- Keeps dust off two motors and a sensor mast on a rover's front deck.
- Datum: mast axis on the deck's top; forward is positive, in mm.
- Deck: 335 wide, reaching 229 forward. Four M4 threads at -76 and +211, 35 each side.
- Motors: 70 in diameter, centres at -23 and 94 each side, 136 high; a 44 mm top reaches 161.
- Mast: 25 square. It already carries a 50 mm square scanner, over which this part is lowered.
- A clear dome, 91 inside, stands round the mast from 277 up and must be kept centred on it. It weighs about 120 g and is glued to this part.
- Behind, a turret sweeps a circle of 198 radius about a point at -268, from 41 up.
- One 4 mm lead enters near the top. One needed.

The tight place is behind the motors. They reach back to -58 and the turret's sweep comes to -70, so a thin wall has to pass between them. It starts at -67 on the deck and leans forward, which leaves about 5 mm to the turret and 1.5 mm to the motors.

One light, deep shell is a vacuum forming job: a plug is cheap for a single piece. PETG forms easily and does not shatter when knocked. The sheet starts at 2 mm and ends at 1 mm or less after the deep draw, which is enough, as it carries only the dome.

The walls lean in by 2.7° or more so that the shell leaves the plug, and the upright corners have 22 mm radii against thinning. On the roof a collar centres the dome and lets the scanner through. Its radius is 45.2 mm at the foot, which leaves the dome 0.3 mm loose all round; at 43.7 mm it would be 1.8 mm loose. The sheet may stay thicker than 1 mm there, at the top of the plug. The collar is then sanded outside until the dome slips down to the roof, before it is glued. A flange takes the four screws, and a 4.5 mm hole in the roof's right slope takes the lead.

The model, in CadQuery:

```python
"""Hood. The origin lies on the floor under the turret's axis, so the brief's datum is at x = 268, z = 229; +y is left."""

import math
import cadquery as cq

CLEAR = {3: 3.4, 4: 4.5, 5: 5.5, 6: 6.6, 8: 9, 10: 11}  # clearance holes, ISO 273 medium
TUBE = 25
HALF = TUBE / 2
RAIL_Y = 180
RAIL_IN = RAIL_Y - HALF
DECK_UNDER = 225
FRONT_DECK_T = 4
FRONT_DECK_TOP = DECK_UNDER + FRONT_DECK_T
MAST_X = 268
FILM = 1
HOOD = [(FRONT_DECK_TOP, 201, 470, 157), (335, 206, 452, 151), (436, 211, 402, 145), (506, 215, 328, 58)]  # z, rear, front, half width
HOOD_R, HOOD_FLANGE, HOOD_NECK, HOOD_NECK_HIGH = 22, (184, 487), 45.5, 20  # the neck tapers to 45.2 at the roof, where it centres the dome
HOOD_SCREWS = [(x, y) for x in (192, 479) for y in (-35, 35)]
HOOD_WAY = (262, 0.6)  # hole for the scanner's lead in the right slope of the roof: x, and its share of the way up


def hood_form(grow=0, below=0):
    """The hood's outer form, grown all round; below carries its foot on downward."""
    sections = []
    for k, (z, rear, front, half) in enumerate(HOOD):
        rise = {0: -below, len(HOOD) - 2: 0.6 * grow, len(HOOD) - 1: grow}.get(k, 0)
        out = 0.4 * grow if k == len(HOOD) - 1 else grow  # the roof slopes
        section = cq.Sketch().rect(front - rear + grow + out, 2 * (half + out)).vertices().fillet(HOOD_R + out).reset()
        sections.append(section.moved(cq.Location(cq.Vector((rear - grow + front + out) / 2, 0, z + rise))))
    return cq.Workplane("XY").placeSketch(*sections).loft(ruled=True).faces(">Z").edges().fillet(5 + grow)


def hood_neck(grow=0, above=0):
    high = HOOD_NECK_HIGH + 5 + above
    cone = cq.Solid.makeCone(
        HOOD_NECK + grow,
        HOOD_NECK + grow - high * math.tan(math.radians(3)),
        high,
        cq.Vector(MAST_X, 0, HOOD[-1][0] - 5),
    )
    return cq.Workplane(obj=cone)


def hood_way():
    """Where the scanner's lead passes the roof, with z pointing outward."""
    (low, *_, eave), (high, *_, ridge) = HOOD[-2:]
    x, share = HOOD_WAY
    origin = (x, share * (eave - ridge) - eave, low + share * (high - low))
    return cq.Plane(origin, (1, 0, 0), (0, low - high, eave - ridge))


flange = (
    cq.Workplane("XY", origin=(sum(HOOD_FLANGE) / 2, 0, FRONT_DECK_TOP))
    .rect(HOOD_FLANGE[1] - HOOD_FLANGE[0], 2 * RAIL_IN)
    .extrude(FILM)
)
screws = (
    cq.Workplane("XY", origin=(0, 0, FRONT_DECK_TOP))
    .pushPoints(HOOD_SCREWS)
    .circle(CLEAR[4] / 2)
    .extrude(FILM)
)
lead = cq.Workplane(hood_way()).circle(CLEAR[4] / 2).extrude(2 * FILM, both=True)

hood = (
    hood_form()
    .union(hood_neck())
    .union(flange)
    .cut(hood_form(-FILM, 1))
    .cut(hood_neck(-FILM, 1))
    .cut(screws)
    .cut(lead)
)

result = hood
```
